In a cantilever tool box, this piece ties the base to two tiers of trays so that they swing out together and stay level. From its foot pivot, the lower tray's pivot is 83 mm along and the upper tray's 166 mm. The foot turns on a 6 mm spacer, 3 mm long. The other two turn on 6 mm rivet shoulders, 2.7 mm long, of which a wave washer needs 0.7 mm.

It swings 24° either side of upright. A handle leg moves beside it with its edge 12 mm from the line of the pivots, and with the box shut a lid's edge lies 9 mm above the top pivot. Allow 175 N along it, in damp and oily use. Yearly need is 200,000.

Level trays depend on true pitches, so all three holes should be cut together. A compound die pierces and blanks the link from flat strip in one stroke.

The rivet shoulders leave 2 mm for the link, so it is 2 mm DC01. At 16 mm wide it keeps 4 mm clear of the handle leg, and the section beside a hole sees only 175 / ((16 − 6.15) × 2) = 9 MPa.

The ends reach 8 mm past the outer holes. Each is a blunt nose of 9 mm radius with its corners rounded to 2 mm. Leaning 24°, it stays about 1 mm under the lid's edge, where a square end would foul it.

The link is tumbled to take off the burrs that would scratch painted neighbours, then zinc plated. Plating is thin, so holes of 6.15 mm are enough to turn freely on 6 mm without much slack.

CAD program (CadQuery, mm):

```python
"""Long link."""

from math import sqrt
import cadquery as cq

PITCH = 83
LINK_W, LINK_T, LINK_END = 16, 2, 8
LINK_TIP_R, LINK_CORNER_R = 9, 2
SHOULDER_D = 6
LINK_EYE_D = SHOULDER_D + 0.15


def link_outline(pitches):
    """Corners of a link; the first hole is the origin."""
    tip = LINK_END + LINK_TIP_R * (sqrt(2) - 1)
    foot = [(-LINK_W / 2, LINK_W / 2 - tip), (0, -tip), (LINK_W / 2, LINK_W / 2 - tip)]
    return foot + [(-x, pitches * PITCH - y) for x, y in foot]


pitches = 2

link = (
    cq.Workplane("XY")
    .polyline(link_outline(pitches))
    .close()
    .extrude(LINK_T)
    .edges("|Z")
    .edges("<X or >X")
    .fillet(LINK_CORNER_R)
    .edges("|Z")
    .edges("<Y or >Y")
    .fillet(LINK_TIP_R)
    .faces(">Z")
    .workplane(origin=(0, 0, 0))
    .pushPoints([(0, k * PITCH) for k in range(pitches + 1)])
    .hole(LINK_EYE_D)
)

result = link
```
